- Third-stage wheel in a micro servo's gear train, at 29:9; 4,000 needed a year.
- Datum: its underside, on its own axis, mm.
- It is fixed on a hardened steel stub with nine shortened teeth, Ø2.98 over their tips, 1.15 long, tapering to Ø2.82 over the last 0.3. Any angle will do.
- Driving pinion: axis 5.7 away, 9 teeth, module 0.3, pressure angle 25°, shift 0.3, tip Ø3.44, with teeth from −0.5 to 1.15.
- On the opposite side, 5.8 away, stands a Ø2.3 shaft neck between two larger collars, whose faces are at −0.25 and 1.4.
- Tooth load 38 N at stall, 13 N lasting; about 360 rpm, greased.

The hard stub has to cut its own grip, so the wheel must be the softer partner. Brass C360 does that and machines easily. It is turned, reamed and hobbed.

The bore is a plain Ø2.9, 0.08 under the stub, so no tooth has to be lined up at the press.

Twenty-nine teeth of module 0.3 with the 9-tooth pinion give 38 × 0.3 / 2 = 5.7, exactly the centre distance. The wheel's shift of −0.3 therefore cancels the pinion's +0.3. A tip of Ø9.1 passes the shaft neck with 5.8 − 4.55 − 1.15 = 0.1 to spare.

At 1.15 thick, the wheel fills the stub and keeps 0.25 from each collar. I estimate a nominal root stress of 220 MPa at stall, against a yield of about 310. That is before any notch factor, so repeated stalls need a test.

The model, in build123d:

```python
"""Wheel 3."""

from collections import namedtuple
from math import acos, cos, pi, radians, sin, tan
from build123d import *

RISER_Z = 20.05
SHIM_T = 0.1
MODULE = 0.3
Gear = namedtuple("Gear", "teeth shift angle tip_d thinning z width")
FACE_GAP = 0.25  # between faces that pass each other: more than end play and tilt together
WHEEL_1 = Gear(27, -0.33, 20, 8.5, 0.05, RISER_Z + SHIM_T, 0.7)
PINION_1 = Gear(8, 0.5, 20, 3.24, 0.01, WHEEL_1.z, 1.85)
OUTPUT_GEAR = Gear(29, 0.045, 25, 9.32, 0.01, PINION_1.z + PINION_1.width + FACE_GAP, 1.5)
WHEEL_3 = Gear(29, -0.3, 25, 9.1, 0.01, OUTPUT_GEAR.z + OUTPUT_GEAR.width + FACE_GAP, 1.15)
ROOT_ROUND = 0.3 * MODULE
Stub = namedtuple("Stub", "bore length on_top")
STUB_3 = Stub(2.9, WHEEL_3.width, True)


def polar(r, angle):
    return (r * cos(angle), r * sin(angle))


def root_d(gear):
    return MODULE * (gear.teeth - 2.5 + 2 * gear.shift)


def gear_outline(gear):
    """Involute teeth with round roots, the first one on +X."""
    alpha, pitch = radians(gear.angle), 2 * pi / gear.teeth
    base, root, tip = MODULE * gear.teeth / 2 * cos(alpha), root_d(gear) / 2, gear.tip_d / 2
    thickness = MODULE * (pi / 2 + 2 * gear.shift * tan(alpha)) - gear.thinning
    heel = root + ROOT_ROUND
    foot = base if base > heel + 0.02 else heel

    def half(r):
        """Half the angle that a tooth takes up at that radius."""
        roll = acos(min(base / r, 1))
        return thickness / (MODULE * gear.teeth) + tan(alpha) - alpha - tan(roll) + roll

    edges = []
    for middle in (k * pitch for k in range(gear.teeth)):
        for side in (-1, 1):
            edges.append(Edge.make_three_point_arc(*[polar(r, middle + side * half(r)) for r in (foot, (foot + tip) / 2, tip)]))
            if foot > heel:
                edges.append(Edge.make_line(*[polar(r, middle + side * half(foot)) for r in (heel, foot)]))
        edges.append(Edge.make_three_point_arc(*[polar(tip, middle + side * half(tip)) for side in (-1, 0, 1)]))
        edges.append(Edge.make_three_point_arc(*[polar(r, middle + a) for r, a in ((heel, half(foot)), (root, pitch / 2), (heel, pitch - half(foot)))]))
    with BuildSketch(mode=Mode.PRIVATE) as outline:
        make_face(edges)
    return outline.sketch


gear = WHEEL_3
stub = STUB_3

with BuildPart() as piece:
    extrude(gear_outline(gear), gear.width)
    Hole(stub.bore / 2)

result = piece.part
```
